Cover for a 10 kg bench shaker; 2,000 a year, one tool set. Millimetres from the bench below the parked table's middle: x right, y rear, z up.

- Leave x ±121, y -103 to 113 open upward for the table's guide. Other parts reach z 62.5.
- Keep spills out without rubbing (IP21), and catch the table if someone leans on it. Its underside is at z 95.5, its skirt ends at z 79; screw tips reach y -139.
- Continue the front panel: roof z 69, front radius 720 through y -198.5, seam through (±99.5, -189.5), (±79.5, -164.5). Squeeze its 2 mm foam, top z 65.5, by a third.
- Base plate: top z 20, edges x ±175.5, holes at (±167, ±115). Lifting: 98 N.
- Snap-in front rocker at x 117, z 35: 12.9 x 19.4, walls 1.25 to 2.
- Shelter rear sockets, x 5 to 82, up to z 57.
- Encloses 230 V; wiped with alcohol.

Mains parts inside and 2,000 a year from one tool set lead to a moulding in flame-retardant PC-ABS, with 3 mm main walls and 1° of draft.

The opening is 268 mm square at its foot and clears the guide by at least 12 mm. A raised rim round it ends at z 93, which is 14 mm above the skirt's lower edge, so spills run off outside. The 2.5 mm left under the table is too narrow for a finger, and lets the rim catch the table.

Along the seam a tongue reaches 1.2 mm below the roof's underside and presses the foam down by 0.7 mm. Four cored bosses take M4 heat-set inserts, and ribs tie them to the side walls. Each carries 98 / 4 = 25 N in lifting.

A front slide forms the rocker's opening, where the wall is thinned to 1.8 mm. The rear opening runs down to the lower edge, so it needs no slide. A 12 mm hood leads water past the sockets.

CAD program (CadQuery, mm):

```python
"""Housing."""

import math
import cadquery as cq

WIDTH, FRONT, BACK, BOW_R = 358, -198.5, 180, 720
BOTTOM, TOP, WALL, DRAFT, EDGE_R = 16, 69, 3, 1, 2
OPENING, RIM_TOP = 268, 93  # the rim keeps spills out and stops the table under a heavy lean
SEAM = [(99.5, -210), (99.5, -189.5), (79.5, -164.5)]
TONGUE = 1.4
TONGUE_H = 1.2
RIB_DRAFT = 0.6
BOSS_D = 10.4
INSERT_HOLE = 5.7
HOUSING_BOSSES = [(x, y) for x in (-167, 167) for y in (-115, 115)]
SWITCH_X, SWITCH_Z, SWITCH_CUT, SWITCH_WALL = 117, 35, (12.9, 19.4), 1.8  # snap-in rocker: its cut-out for walls of 1.25 to 2
NOTCH, HOOD = (102, 44), 12  # for the rear plate
BASE_T = 4
DECK = BOTTOM + BASE_T
REAR_X = 45


def on_bow(x, z):
    """A place on the bowed front, its Z pointing out."""
    swing = math.degrees(math.asin(x / BOW_R))
    return (
        cq.Location((0, FRONT + BOW_R, 0), (0, 0, 1), swing)
        * cq.Location((0, -BOW_R, BOTTOM), (1, 0, 0), 90 - DRAFT)
        * cq.Location((0, z - BOTTOM, 0))
    )


def through_bow(x, z, wall):
    """The middle of the wall at that place."""
    return (on_bow(x, z) * cq.Location((0, 0, -wall / 2))).toTuple()[0]


def trapezoid(width, height, draft):
    """The corners of a trapezoid that stands on the origin."""
    top = width / 2 - height * math.tan(math.radians(draft))
    return [(-width / 2, 0), (width / 2, 0), (top, height), (-top, height)]


def plan(inset):
    """The housing's outline at its lower edge."""
    side = WIDTH / 2 - inset
    corner = FRONT + BOW_R - math.sqrt((BOW_R - inset) ** 2 - side**2)
    return (
        cq.Workplane("XY", origin=(0, 0, BOTTOM))
        .moveTo(-side, corner)
        .threePointArc((0, FRONT + inset), (side, corner))
        .lineTo(side, BACK - inset)
        .lineTo(-side, BACK - inset)
        .close()
    )


def shell_block(inset=0):
    """The outer form of housing and panel; inset by a wall, the room inside."""
    block = plan(inset).extrude(TOP - BOTTOM - inset, taper=DRAFT)
    edges = block.edges().filter(lambda e: e.Center().z > DECK)
    return edges.chamfer(0.8) if inset else edges.fillet(EDGE_R)


def panel_bay(inset=0, draft=DRAFT):
    """The part of the front that the panel takes."""
    bay = (
        cq.Workplane("XY", origin=(0, 0, BOTTOM))
        .polyline(SEAM + [(-x, y) for x, y in reversed(SEAM)])
        .close()
    )
    if inset:
        bay = bay.offset2D(-inset, "intersection")
    return bay.extrude(TOP - BOTTOM + 1, taper=draft)


def hood_block():
    """Leads what runs down the rear wall past the mains inlet."""
    return (
        cq.Workplane("XY", origin=(REAR_X, BACK + HOOD / 2 - 1, BOTTOM))
        .rect(NOTCH[0] + 2 * WALL, HOOD + 2)
        .extrude(NOTCH[1] + WALL, taper=DRAFT)
        .edges()
        .filter(lambda e: e.Center().z > DECK and e.Center().y > BACK)
        .fillet(1.5)
    )


def rim_block(inset=0):
    """The raised rim under the table; inset by a wall, its opening."""
    size = OPENING + 2 * (WALL - inset)
    outline = cq.Sketch().rect(size, size).vertices().fillet(9 - inset)
    return (
        cq.Workplane("XY", origin=(0, 0, TOP - WALL))
        .placeSketch(outline)
        .extrude(RIM_TOP - TOP + WALL, taper=DRAFT)
    )


def screw_boss():
    """A cored boss from the roof down to the base plate, with the seat of an M4 insert."""
    rise = TOP - WALL - DECK
    lean = rise * math.tan(math.radians(RIB_DRAFT))
    return (
        cq.Workplane("XZ", origin=(0, 0, DECK))
        .polyline([
            (INSERT_HOLE / 2, 0),
            (BOSS_D / 2, 0),
            (BOSS_D / 2 + lean, rise + 0.5),
            (INSERT_HOLE / 2 - lean, rise + 0.5),
        ])
        .close()
        .revolve(360, (0, 0, 0), (0, 1, 0))
    )


def switch_relief():
    """Thins the wall from inside for the rocker's barbs."""
    return (
        cq.Workplane(cq.Plane(on_bow(SWITCH_X, BOTTOM - 1)))
        .workplane(offset=-SWITCH_WALL)
        .polyline(trapezoid(SWITCH_CUT[0] + 6, SWITCH_Z - BOTTOM + SWITCH_CUT[1] / 2 + 4, 2 * DRAFT))
        .close()
        .extrude(-WALL / 2)
    )


housing = shell_block().union(rim_block()).union(hood_block())
housing = housing.cut(shell_block(WALL)).cut(rim_block(WALL))

# the tongue stands in the panel's gutter
tongue = panel_bay(-TONGUE, -RIB_DRAFT).intersect(shell_block(WALL)).cut(shell_block(WALL + TONGUE_H))
housing = housing.union(tongue).cut(panel_bay())

for x, y in HOUSING_BOSSES:
    housing = housing.union(screw_boss().translate((x, y, 0)))

# ribs tie the bosses to the walls
ribs = (
    cq.Workplane("XY", origin=(0, 0, TOP - WALL))
    .pushPoints([(math.copysign(abs(x) + 7, x), y) for x, y in HOUSING_BOSSES])
    .rect(6, 2)
    .extrude(-(TOP - WALL - DECK - 2), taper=0.5)
)
housing = housing.union(ribs)

notch = (
    cq.Workplane("XZ", origin=(REAR_X, BACK + HOOD, BOTTOM))
    .polyline(trapezoid(*NOTCH, DRAFT))
    .close()
    .extrude(HOOD + 2 * WALL)
)
housing = housing.cut(notch).cut(switch_relief())

# 0.1 wider, as the slide draws it askew
switch_hole = (
    cq.Workplane("XY")
    .box(SWITCH_CUT[0] + 0.1, 3 * WALL, SWITCH_CUT[1])
    .translate(through_bow(SWITCH_X, SWITCH_Z, SWITCH_WALL))
)
housing = housing.cut(switch_hole)

result = housing
```
